Close the lower end of a turntable's bearing tube and hold its shaft seal. Measure downward from the tube's end face.

The tube is 136 mm outside, with a bore of 109.97 mm and four M6 threads on a 123 mm circle. Inside, a 92 mm locknut ends 1.5 mm above the face. The spindle is 70 mm in diameter down to the face and 60 mm below it. The seal is a 60 x 80 x 8 type and runs on the 60 mm part. A copper ring, 104 mm across, turns with the spindle from 20 mm below the face.

The bearing's thrust goes into the tube, so none reaches this part. The spindle turns at up to 0.5 rpm. Grease must stay in, and grit must stay out. 120 per year.

The seal has to run true to the spindle, so the cover locates in the tube's bore: a pilot of 109.91 mm, 5 mm long. Its inside is bored to 98 mm, which clears the locknut by 3 mm all round.

Below the face the body is 15 mm thick and 136 mm across, like the tube. That leaves 5 mm to the turning copper ring. The four 6.6 mm holes on 123 mm also put the screw heads outside the ring's 104 mm.

The spindle's 70 mm shoulder ends level with the face, so the cover is recessed 2 mm there. Under the recess a lip with a 66 mm bore backs the seal, which is pressed into an 80 mm seat, 8 mm deep, from below. A worn seal can be changed with the cover on the bench.

With no thrust to carry, strength is no issue. It is turned from C45 hollow bar and drilled.

The part in build123d (millimetres):

```python
"""Bearing cover."""

import math
from collections import namedtuple
from build123d import *

LEAD_IN = 1  # chamfer on seats, spigots and shaft ends
CLEAR = {3: 3.4, 4: 4.5, 5: 5.5, 6: 6.6, 8: 9, 10: 11, 12: 13.5, 14: 15.5, 16: 17.5}


def polar(r, angle):
    return r * math.cos(math.radians(angle)), r * math.sin(math.radians(angle))


def ring_of(d, count, start=0):
    return [polar(d / 2, start + 360 * k / count) for k in range(count)]


SPIGOT_PLAY = 0.06
Bearing = namedtuple("Bearing", "bore outside width cup")
LOWER = Bearing(70, 110, 25, 19)
LOWER_CUP_D = LOWER.outside - 0.03
Seal = namedtuple("Seal", "bore outside width")
LOWER_SEAL = Seal(60, 80, 8)
TUBE_LOW_D = 136
TUBE_BORE = 98
COVER_T, COVER_PILOT_L, COVER_ROOM, COVER_SCREWS = 15, 5, 2, ring_of(123, 4, 45)


def rod(d, z0, z1, mode=Mode.ADD):
    with Locations((0, 0, (z0 + z1) / 2)):
        Cylinder(d / 2, abs(z1 - z0), mode=mode)


def hole(d, z0, z1):
    rod(d, z0, z1, Mode.SUBTRACT)


def rounded(*points):
    """A polygon; a third number rounds that corner."""
    with BuildSketch() as sketch:
        Polygon(*[p[:2] for p in points], align=None)
        for x, y, r in (p for p in points if len(p) == 3):
            fillet(sketch.vertices().sort_by_distance((x, y, 0))[0], r)
    face = sketch.face()
    return face if face.normal_at().Z > 0 else -face


def chamfered(profile):
    """Points (diameter, z) as (radius, z); a third number chamfers that corner."""
    points, out = [Vector(p[0] / 2, p[1]) for p in profile], []
    for k, (p, given) in enumerate(zip(points, profile)):
        near = (points[k - 1], points[(k + 1) % len(points)])
        out += [p + (q - p).normalized() * given[2] for q in near] if len(given) == 3 else [p]
    return [(p.X, p.Y) for p in out]


def half_section(profile):
    return Plane.XZ * rounded(*chamfered(profile))


BEARING_COVER = [(LOWER_SEAL.outside, -COVER_T, LEAD_IN), (TUBE_LOW_D, -COVER_T, LEAD_IN), (TUBE_LOW_D, 0), (LOWER_CUP_D - SPIGOT_PLAY, 0),
                 (LOWER_CUP_D - SPIGOT_PLAY, COVER_PILOT_L, LEAD_IN), (TUBE_BORE, COVER_PILOT_L), (TUBE_BORE, -COVER_ROOM), (LOWER_SEAL.bore + 6, -COVER_ROOM),
                 (LOWER_SEAL.bore + 6, LOWER_SEAL.width - COVER_T), (LOWER_SEAL.outside, LOWER_SEAL.width - COVER_T)]

with BuildPart() as cover:
    revolve(half_section(BEARING_COVER))
    with Locations(*COVER_SCREWS):
        hole(CLEAR[6], 0, -COVER_T)

result = cover.part
```
